When a radio-controlled mower backs into a tree, something must touch before its stop button does. The same piece holds the rubber flap over the grass outlet.
- It stands on the rear edge of the 3 mm steel deck top, which is 489 mm wide there.
- The stop button comes within 39 mm of that edge, measured forward, and lies higher up.
- Both tracks together can push with 2,860 N, all of it on one point.
- The flap hangs on the rear face by five M8 screws, 100 mm apart and centred, 16 mm above the deck top.
- Their flange nuts are 18 mm across and must be fitted from the front with a socket.
- Wet grass and rain; 300 a year.

A square tube gives a flat rear face for the flap and a flat foot for the weld. I take 31.75 mm with a 3 mm wall, in S235, sawn square to 489 mm. Its rear face is flush with the deck's edge, so it meets the tree 39 mm or more before the button.

The rear wall has five 9 mm holes for the screws. Opposite each, the front wall is opened to 21 mm, wide enough for nut and socket.

Those openings cost strength. Held only at its ends, the tube would see 2,860 × 489 / 4 = 350 N m, or about 255 MPa at the middle hole, which is above yield. So it must be welded along the deck's edge. The push then goes into the deck top in its own plane, where the sheet is stiff.

CAD program (build123d, mm):

```python
"""Bumper. It stands on the deck's rear edge, meets a tree before the stop button does, and carries the rubber flap.

The tube lies along z with its middle at the origin; x runs to the rear and y up.
"""

import math
from build123d import *

CLEAR = {3: 3.4, 5: 5.5, 6: 6.6, 8: 9, 10: 11, 12: 13}  # clearance holes
VENT_HOLE = 3
DECK_R = 414
RIM_SWEEP, TAIL_L, BUMPER, BUMPER_WALL = 25, 455, 31.75, 3  # the deck's side walls turn in by so many degrees, and run straight to its rear edge
TAIL_HALF = (DECK_R - TAIL_L * math.sin(math.radians(RIM_SWEEP))) / math.cos(math.radians(RIM_SWEEP))
REAR_SCREWS = [100 * k for k in range(-2, 3)]
SOCKET_HOLE = 21


def box_tube(w, h, wall, length, vented=False):
    """A tube that the welds close at both ends has a vent in its underside."""
    with BuildPart() as tube:
        with BuildSketch():
            RectangleRounded(w, h, 1.5 * wall)
            RectangleRounded(w - 2 * wall, h - 2 * wall, 0.5 * wall, mode=Mode.SUBTRACT)
        extrude(amount=length / 2, both=True)
        if vented:
            with Locations(Plane.XZ.offset(h / 2)):
                Hole(VENT_HOLE / 2, 2 * wall)
    return tube.part


with BuildPart() as bumper:
    add(box_tube(BUMPER, BUMPER, BUMPER_WALL, 2 * TAIL_HALF))
    for d, way in ((CLEAR[8], 1), (SOCKET_HOLE, -1)):  # the nuts go in through the front wall
        with BuildSketch(Plane.YZ):
            with Locations([(0, y) for y in REAR_SCREWS]):
                Circle(d / 2)
        extrude(amount=way * BUMPER, mode=Mode.SUBTRACT)

result = bumper.part
```
